Where a push-pull rod enters a therapy glove, this ferrule ends its sheath and locks it to the glove by hand with half a turn. The sheath is 4 mm outside, and the 2.5 mm rod slides on through. The printed plastic anchor has a barrel 21 mm long with a 6.3 mm bore; a keyway 3.8 mm wide runs its whole length, out to 4.9 mm from the axis, its edges at the bore rounded to 1.35 mm, and at mid-length a window 8 mm long lets a key of that section turn and then stand against both its ends. Push and pull reach 70 N. Five go into each glove, 300 a year.

The barrel and its window call for a 6 mm body with one lug that slides in along the keyway and turns into the window. The body is 24 mm long and turned from aluminium 6061; milling then leaves the lug, 3.5 mm wide, 7.7 mm long and 4.75 mm out from the axis. That gives 0.3 mm of play in the window, little enough not to be felt as lost finger travel.

Outside the barrel's bore the lug's end face bears on about 3.5 × 1.6 = 5.6 mm², so 70 N presses on the plastic with 12.5 MPa. Radii of 1.5 mm lead from the lug into the body.

The sheath is bonded in a socket 4.1 mm wide and 14 mm deep: 70 N over 176 mm² is 0.4 MPa, easy for an adhesive, and a wall of 0.95 mm remains. Beyond it a 2.8 mm bore guides the rod. Its mouth opens to 4 mm at 60°, which keeps the rod's jacket off a square edge. The cone alone would still meet the bore in a 30° corner, on which the jacket would scrape when the thumb or finger moves, so that corner is rounded to 1 mm and polished.

The model, in build123d:

```python
"""Sheath ferrule. Bonded on the sheath's end with its lug as it stands when locked, half a turn from the keyway, so that it unlocks only against half a turn of the sheath's twist."""

from build123d import *

LEAD = 0.5
SHEATH_D = 4
SHEATH_SOCKET = 14
FERRULE_L, FERRULE_D, FERRULE_BORE, FERRULE_MOUTH, LUG_D, LUG_W, LUG_L, LUG_BLEND = 24, 6, 2.8, 4, 9.5, 3.5, 7.7, 1.5
MOUTH_BLEND = 1  # from the mouth's cone into the bore; polished, as the rod's jacket slides on it


def outline(corners, plane=Plane.XY):
    """A polygon; a third number rounds that corner."""
    with BuildSketch(plane) as sketch:
        Polygon(*[c[:2] for c in corners], align=None)
        for x, y, radius in (c for c in corners if len(c) == 3):
            fillet(sketch.vertices().sort_by_distance((x, y, 0))[0], radius)
    return sketch.sketch


def half_section(*corners):
    """(radius, z) corners of a piece that is round about z."""
    return outline(corners, Plane.XZ)


def facing(at, way):
    """A place whose z looks that way."""
    return Plane(origin=at, z_dir=way).location


def bayonet(play=0):
    """The ferrule's section at its lug, which looks toward -y."""
    with BuildSketch() as section:
        Circle((LUG_D + play) / 2)
        Rectangle(LUG_W + play, LUG_D, align=(Align.CENTER, Align.MAX), mode=Mode.INTERSECT)
        Circle((FERRULE_D + play) / 2)
        fillet(section.vertices().filter_by(lambda v: abs(abs(v.X) - (LUG_W + play) / 2) < 1e-4).sort_by(Axis.Y)[2:], LUG_BLEND - play / 2)
    return section.sketch


FERRULE_R, FERRULE_END = FERRULE_D / 2, FERRULE_L / 2
FERRULE = [(0, -FERRULE_END), (FERRULE_R - 0.3, -FERRULE_END), (FERRULE_R, 0.3 - FERRULE_END), (FERRULE_R, FERRULE_END - LEAD), (FERRULE_R - LEAD, FERRULE_END), (0, FERRULE_END)]

with BuildPart() as ferrule:
    revolve(half_section(*FERRULE))
    extrude(bayonet(), LUG_L / 2, both=True)
    with Locations((0, 0, FERRULE_END)):
        CounterSinkHole(FERRULE_BORE / 2, FERRULE_MOUTH / 2, None, 60)
    with Locations(facing((0, 0, -FERRULE_END), (0, 0, -1))):
        Hole(SHEATH_D / 2 + 0.05, SHEATH_SOCKET)
    fillet(ferrule.edges().filter_by(GeomType.CIRCLE).filter_by(lambda e: abs(e.radius - FERRULE_BORE / 2) < 1e-4).sort_by(Axis.Z)[-1], MOUTH_BLEND)

result = ferrule.part
```
